Holds down the 12 V winch battery in its steel box while the carrier drives over rough ground.

- Battery: 9.5 kg, 125 mm long, 166 mm wide. Positions are from the middle of its top.
- Two M8 threaded rods rise beside it, 74.5 mm either way along its length.
- Its terminals, with a fuse on one of them, keep everything beyond 49 mm across from the middle occupied. Nothing conductive may come near them.
- The box's front wall is 88 mm from the middle, lengthwise.
- It must hold against an upward jolt of five times the battery's weight.
- One person changes the battery with ordinary spanners.
- 120 a year.

A straight bar between the two rods does the job: with two nuts and the leads off, the battery lifts out. It is laser-cut from 10 mm S355 and painted.

The bar is 40 mm wide and runs over the middle, so its edges stay 29 mm from the terminals and the fuse. Its length of 175 mm leaves 13 mm beyond each rod and just clears the box's front wall, by 0.5 mm. The corners are rounded to 6 mm. Two 9 mm holes, 149 mm apart, pass the rods.

The jolt is 9.5 x 9.81 x 5 = 466 N. In the middle of the bar that gives 466 x 149 / 4 / 667 mm³ = 26 MPa. So 10 mm is more than strength needs, and the bar presses evenly on the plastic case without bowing.

The model, in build123d:

```python
"""Box clamp."""

from build123d import *

CLAMP_BAR = (40, 10)
CLAMP_OVER = 12
WINCH_BATTERY = (125, 166, 175)
CLEAR = {3: 3.4, 4: 4.5, 5: 5.5, 6: 6.6, 8: 9, 10: 11, 12: 13.5, 16: 17.5, 20: 22}  # clearance holes, ISO 273
span = WINCH_BATTERY[0] + 2 * CLAMP_OVER

with BuildPart() as bar:
    with BuildSketch():
        RectangleRounded(span + 26, CLAMP_BAR[0], 6)
        with GridLocations(span, 0, 2, 1):
            Circle(CLEAR[8] / 2, mode=Mode.SUBTRACT)
    extrude(amount=CLAMP_BAR[1])

result = bar.part
```
